This is the visible front of a dresser's upper left drawer, gloss painted; 120 a year.

Datum: the point where the lines of the case's left inner face and the top board's underside cross. x runs right, z down.

- The case rounds that corner with a 12 mm radius.
- The next front to the right starts at x = 583, the one below at z = 192.
- Gaps must be even and at most 3 mm.
- The drawer box's end, 12 mm thick, lies behind. It has 8 mm holes at x = 81.5 and 501.5, z = 51 and 126, for 4 x 25 washer-head screws from inside. Two 12 mm holes at x = 243.5 and 339.5, z = 96, let the heads of the handle's screws sit on the front's own back.
- The bow handle has M4 holes at 96 mm centres, 8.5 deep, and comes with 25 mm screws. It sits in the middle of the front.
- Loads: a 30 N pull on the handle; at worst 250 N down on the upper edge.

Gaps of 2 mm all round give a front of 579 x 188. The corner beside the case's rounding gets 12 - 2 = 10 mm radius, so the gap stays even round the bend.

The handle's screw settles the thickness. Through 18 mm, a 25 mm screw has 7 mm left for a hole 8.5 deep. In 15 mm board it would bottom before it clamped. MDF of 18 mm is a stock board and paints smoothly. The front is routed from sheet, and its face edges are rounded 1 mm so that paint holds on them.

Two 4.5 mm holes take the handle. Four 2.8 mm pilots behind are 13 deep, which leaves 5 mm under the painted face. The box's wide holes let the front shift 2 mm each way before its screws are tightened. The 250 N is then held by their clamping, which needs a test.

The part in CadQuery (millimetres):

```python
"""Top left front. hand: the side whose upper corner follows the case's. Origin: the middle of its face, which is x = 291.5, z = 96 in the brief; here z runs up."""

import cadquery as cq

WIDTH = 1200
BOARD, CORNER_R = 18, 30
FRONT_H = 188
GAP = 2
FRONT_EASE = 1
INNER = WIDTH / 2 - BOARD
FRONT_W = INNER - 1.5 * GAP
HANDLE_PITCH = 96
FRONT_SCREW = (4, 25, 15, 2.5)
CLEAR, PILOT = {3: 3.2, 4: 4.5, 5: 5.5}, {3: 2, 4: 2.8, 5: 3.5, 6: 4.2}
HANDLE_SCREW_D = 4
END_T = 12
FRONT_SCREWS = [(x, z) for x in (-210, 210) for z in (-30, 45)]
BOTH = (-1, 1)

hand = -1

front = (
    cq.Workplane("XY")
    .box(FRONT_W, BOARD, FRONT_H, centered=(True, False, True))
    .edges("|Y")
    .edges(cq.selectors.NearestToPointSelector((hand * FRONT_W / 2, BOARD / 2, FRONT_H / 2)))
    .fillet(CORNER_R - BOARD - GAP)
    .faces("<Y")
    .edges()
    .fillet(FRONT_EASE)
)

handle_holes = (
    cq.Workplane("XZ")
    .pushPoints([(s * HANDLE_PITCH / 2, 0) for s in BOTH])
    .circle(CLEAR[HANDLE_SCREW_D] / 2)
    .extrude(-BOARD)
)

# Pilot holes for screws that have first passed through END_T.
pilot_holes = (
    cq.Workplane("XZ", origin=(0, BOARD, 0))
    .pushPoints(FRONT_SCREWS)
    .circle(PILOT[FRONT_SCREW[0]] / 2)
    .extrude(FRONT_SCREW[1] - END_T)
)

result = front.cut(handle_holes).cut(pilot_holes)
```
